The battery of a lake buoy needs a seat on the frame. It weighs 15 kg and measures 330 × 220 mm on plan.

All positions count from the battery's middle. Two level aluminium tubes, 38.1 mm square, run parallel to the battery's long side, with centre lines 135 mm to each side. M8 blind rivet nuts, 10.9 mm in body, sit in the tubes at 70 mm left and right of the middle, four in all. They clamp the seat to the tubes. Two straps over the battery are bolted into the same nuts afterwards and hold it down and across its short way. Your part must stop it from sliding along its length.

Road jolts reach 2 g, which makes 300 N. Spray and condensation must run off. A technician lifts the battery in from above. We need 200 a year.

Because the straps hold the battery across, the tray needs lips only at the battery's two ends. They leave the long sides open, and water runs off there. The lips also run from tube to tube, so they stiffen the floor along its span.

It is one piece of 3.04 mm 5052-H32, cut by laser, with two bends and a powder coat. For 200 a year a pressed tray wouldn't repay its tool.

Between the lips there are 334 mm, which leaves the battery 2 mm at each end. They stand 27 mm above the floor. The floor is 310 mm wide and reaches 20 mm past the fixings, which lie outside the battery and can be reached with it in place.

At 2 g the floor alone, without its lips, would carry 147 N × 80 mm = 11.8 N m, or 22 MPa.

The four holes are 12 mm on nuts of 10.9 mm. This takes up half a millimetre of error each way between tubes and tray.

The model, in build123d:

```python
"""Battery tray."""

from build123d import *

THIN = 1.9
SKIN = 2.28
PLATE = 3.04
THICK = 4.76
BEND_R = {THIN: 2, SKIN: 2.5, PLATE: 4, THICK: 6}
BEARER_Y = 135
BATTERY = (330, 220, 172)
TRAY_W = 310
TRAY_LIP = 30
STRAP_X = 70
TRAY_HOLE = 12


def strip(plane, t, *points):
    """Section of bent sheet: one face follows the points, and the metal lies to their right."""
    line = [Vector(*p) for p in points]
    ways = [(b - a).normalized() for a, b in zip(line, line[1:])]
    rights = [Vector(w.Y, -w.X) for w in ways]
    other = [p + (a + b) * (t / (1 + a.dot(b))) for p, a, b in zip(line, [rights[0], *rights], [*rights, rights[-1]])]
    with BuildSketch(plane) as sketch:
        with BuildLine():
            Polyline(*line, *other[::-1], close=True)
        make_face()
        for k in range(1, len(line) - 1):
            inner, outer = (line[k], other[k]) if ways[k - 1].cross(ways[k]).Z > 0 else (other[k], line[k])
            fillet(sketch.vertices().sort_by_distance(inner)[0], BEND_R[t])
            fillet(sketch.vertices().sort_by_distance(outer)[0], BEND_R[t] + t)
    return sketch.sketch


half = BATTERY[0] / 2 + PLATE + 2
with BuildPart() as part:
    extrude(strip(Plane.XZ, PLATE, (half, TRAY_LIP), (half, 0), (-half, 0), (-half, TRAY_LIP)), amount=TRAY_W / 2, both=True)
    with GridLocations(2 * STRAP_X, 2 * BEARER_Y, 2, 2):
        Hole(TRAY_HOLE / 2)

result = part.part
```
